This piece closes a model servo's gear train, holds its upper bearing and fastens it to the wing; 10,000 are needed a year. Heights run from the seam, and y from the case's middle. A deck register of 7.07 × 22.57 × 0.3 mm locates it. The bearing (4 × 7 × 2 mm) lies at y 5.75, height 3.9 to 5.9, and brings up to 120 N sideways; its 4 mm shaft passes out above. Posts of 1 mm end at height 5.6, at y 1.10, −3.15 and −7.22. Gears turn round them: up to 6.6 mm across and 3.65 high at the first, 6.64 and 4.75 at the others. A 7 mm gear turns under the bearing. Four M1 × 8 screws with 1.8 mm heads stand at x ±3.1, y ±10.85 and must reach 7 mm below the seam. The wing frame has screw rows at y ±13.3: one 2 mm screw, or two of 1.5 mm, 4.9 apart. Width may reach 9 mm.

The bearing seat has to line up with the register and the post sockets, so I mill the cover from 6061-T6 and cut the whole inside in one clamping. It is 8 mm wide. The gear room of 6.9 mm leaves walls of 0.55 mm, and the 7.2 mm room for the output gear leaves 0.4 mm. The bearing slips into a 7 mm seat with 0.5 mm walls.

The sockets are 1.005 mm, so the posts enter by hand, and each has a lead-in of 0.1 mm. A boss 0.3 mm high thickens the roof over the bearing. Its sides are cut back so that it adds no width.

Reliefs at the four corners let the screw heads sit 1 mm above the seam, which gives the M1 × 8 screws their reach. The same 1 mm layer runs out to 29.5 mm as two lugs, with holes of 2.1 and 1.6 mm for the frame's screws. A plain end wall would stand 1.55 mm from the axis of the 2 mm screws, and an ordinary M2 head, with a radius of 1.9 to 2 mm, would foul it by 0.35 to 0.45 mm. So each end wall has a notch of 4.2 mm diameter round that axis, from the lug's top upward; it leaves 0.5 mm of wall at the gear room.

The model, in CadQuery:

```python
"""Top cover."""

import cadquery as cq

# Teeth: module, count, shift
SMALL_PINION = (0.2, 9, 0.25)
SMALL_WHEEL = (0.2, 32, -0.4)
THIRD_PINION = (0.25, 9, 0.2)
FOURTH_WHEEL = (0.25, 25, -0.2)
FOURTH_PINION = (0.3, 9, 0.25)
OUTPUT_GEAR = (0.3, 22, -0.25)


def centres(pinion, wheel):
    module, pinion_count, pinion_shift = pinion
    _, wheel_count, wheel_shift = wheel
    return module * ((pinion_count + wheel_count) / 2 + pinion_shift + wheel_shift)


OUTPUT_Y = 5.75
POST_C_Y = OUTPUT_Y - centres(FOURTH_PINION, OUTPUT_GEAR)
POST_B_Y = POST_C_Y - centres(THIRD_PINION, FOURTH_WHEEL)
POST_A_Y = POST_B_Y - centres(SMALL_PINION, SMALL_WHEEL)
CASE_W = 8
CASE_L = 23.5
INSIDE_W = 7.1
COVER_H = 6.2
REGISTER_H = 0.3
REGISTER_R = 0.55
MOUTH, LEAD_IN = 0.15, 0.1  # lead-ins of the register's recess and of the posts' sockets; the walls leave no more
SCREW_PITCH_X, SCREW_PITCH_Y, SCREW_HOLE = 6.2, 21.7, 1.1
CORNERS = [(1, 1), (-1, 1), (-1, -1), (1, -1)]
SCREWS = [(x * SCREW_PITCH_X / 2, y * SCREW_PITCH_Y / 2) for x, y in CORNERS]
POST_TOP = 5.6
SOCKET_D, SOCKET_ROOM = 1.005, 0.2  # a post is pushed in by hand, and is held at both ends
END_PLAY = 0.1
FIRST_GEAR_L = 1.9
THIRD_PINION_L = 2.55
FOURTH_PINION_L = 2.55
PEDESTAL_TOP = 1.1
FIRST_LEVEL = REGISTER_H
THIRD_TOP = FIRST_LEVEL + FIRST_GEAR_L + THIRD_PINION_L
FOURTH_TOP = PEDESTAL_TOP + FOURTH_PINION_L
UPPER_BEARING_OUTSIDE, UPPER_BEARING_WIDTH = 7, 2
COLLAR_TO = 3.9
JOURNAL_TO = COLLAR_TO + UPPER_BEARING_WIDTH
LUG_L, LUG_T, LUG_R = 29.5, 1, 1.2
LUG_PITCH, LUG_MIDDLE_D, LUG_SIDE_D, LUG_SIDE_PITCH = 26.6, 2.1, 1.6, 4.9
HEAD_NOTCH_D = 4.2  # an M2 head is up to 4 mm wide
RELIEF, RELIEF_R, RELIEF_EDGE = 2, 1.3, 0.2
BOSS_D, BOSS_H, OPENING_D = 8.3, 0.3, 4.2
EDGE = 0.12
SCREW_SINK_D = 1.35
GEAR_ROOM_W, OUTPUT_ROOM_D, RING_RELIEF_D = 6.9, 7.2, 5.6
GEAR_ROOM_H, UPPER_ROOM_H = FOURTH_TOP + END_PLAY, THIRD_TOP + END_PLAY
SEAT_TOP = JOURNAL_TO + END_PLAY
COVER_SOCKETS = [(POST_A_Y, UPPER_ROOM_H), (POST_B_Y, UPPER_ROOM_H), (POST_C_Y, GEAR_ROOM_H)]  # y, mouth


def from_below(y, z):
    """The mouth of a hole on the centre line that runs upward."""
    return cq.Workplane(cq.Plane((0, y, z), (1, 0, 0), (0, 0, -1)))


def slot(width, start, end, height):
    """A slot along the centre line, between the centres of its two ends."""
    return (
        cq.Workplane("XY", origin=(0, (start + end) / 2, 0))
        .slot2D(end - start + width, width, 90)
        .extrude(height)
    )


def rounded_block(width, length, radius, height):
    return cq.Workplane("XY").rect(width, length).extrude(height).edges("|Z").fillet(radius)


def hood():
    """The cover above its lugs, with a relief for the driver at each corner."""
    reliefs = cq.Workplane("XY").rarray(CASE_W, CASE_L, 2, 2).rect(2 * RELIEF, 2 * RELIEF).extrude(COVER_H)
    x, y = (CASE_W - RELIEF) / 2, (CASE_L - RELIEF) / 2
    return (
        cq.Workplane("XY")
        .rect(CASE_W, CASE_L)
        .extrude(COVER_H)
        .cut(reliefs)
        .edges("|Z")
        .edges(cq.selectors.BoxSelector((-x, -y, 0), (x, y, COVER_H)))
        .fillet(RELIEF_R)
        .edges("|Z and (<X or >X or <Y or >Y)")
        .fillet(RELIEF_EDGE)
    )


cover = rounded_block(CASE_W, LUG_L, LUG_R, LUG_T).union(hood())
cover = cover.faces(">Z").edges().chamfer(EDGE)

# Notches in the end walls, for the heads of the frame's 2 mm screws
cover = cover.cut(
    cq.Workplane("XY", origin=(0, 0, LUG_T))
    .pushPoints([(0, -LUG_PITCH / 2), (0, LUG_PITCH / 2)])
    .circle(HEAD_NOTCH_D / 2)
    .extrude(COVER_H)
)

# The boss; the sides' chamfers run on through it
cover = (
    cover.union(cq.Workplane("XY", origin=(0, OUTPUT_Y, COVER_H)).circle(BOSS_D / 2).extrude(BOSS_H))
    .cut(cq.Workplane("XY", origin=(0, OUTPUT_Y, 0)).circle(OPENING_D / 2).extrude(COVER_H + BOSS_H))
    .faces(">Z")
    .edges()
    .chamfer(EDGE)
)
side = (
    cq.Workplane("XZ", origin=(0, OUTPUT_Y, 0))
    .polyline([
        (CASE_W / 2 + EDGE, COVER_H - 2 * EDGE),
        (CASE_W / 2 + EDGE + BOSS_H, COVER_H + BOSS_H),
        (CASE_W / 2 - EDGE - BOSS_H, COVER_H + BOSS_H),
    ])
    .close()
    .extrude(BOSS_D / 2, both=True)
)
cover = cover.cut(side).cut(side.mirror("YZ"))

# The recess for the register
cover = cover.cut(rounded_block(INSIDE_W, CASE_L - CASE_W + INSIDE_W, REGISTER_R, REGISTER_H + END_PLAY))
cover = cover.newObject(cover.faces("<Z").val().innerWires()).edges().chamfer(MOUTH)

# Mounting holes, and the holes of the case screws
cover = cover.cut(
    cq.Workplane("XY")
    .pushPoints([(0, -LUG_PITCH / 2), (0, LUG_PITCH / 2)])
    .circle(LUG_MIDDLE_D / 2)
    .extrude(LUG_T)
).cut(
    cq.Workplane("XY")
    .rarray(LUG_SIDE_PITCH, LUG_PITCH, 2, 2)
    .circle(LUG_SIDE_D / 2)
    .extrude(LUG_T)
)
cover = (
    cover.copyWorkplane(cq.Workplane("XY", origin=(0, 0, LUG_T)))
    .pushPoints(SCREWS)
    .cskHole(SCREW_HOLE, SCREW_SINK_D, 118, LUG_T)
)

# Rooms for the gears, the upper bearing's seat and the posts' sockets
cover = (
    cover.cut(slot(GEAR_ROOM_W, POST_A_Y, OUTPUT_Y, GEAR_ROOM_H))
    .cut(slot(GEAR_ROOM_W, POST_A_Y, POST_B_Y, UPPER_ROOM_H))
    .cut(cq.Workplane("XY", origin=(0, OUTPUT_Y, 0)).circle(OUTPUT_ROOM_D / 2).extrude(GEAR_ROOM_H))
    .cut(cq.Workplane("XY", origin=(0, OUTPUT_Y, 0)).circle(RING_RELIEF_D / 2).extrude(SEAT_TOP + END_PLAY))
    .copyWorkplane(from_below(OUTPUT_Y, GEAR_ROOM_H))
    .pushPoints([(0, 0)])
    .cskHole(UPPER_BEARING_OUTSIDE, OUTPUT_ROOM_D, 90, SEAT_TOP - GEAR_ROOM_H)
)
for y, mouth in COVER_SOCKETS:
    cover = (
        cover.copyWorkplane(from_below(y, mouth))
        .pushPoints([(0, 0)])
        .cskHole(SOCKET_D, SOCKET_D + 2 * LEAD_IN, 90, POST_TOP + SOCKET_ROOM - mouth)
    )

result = cover
```
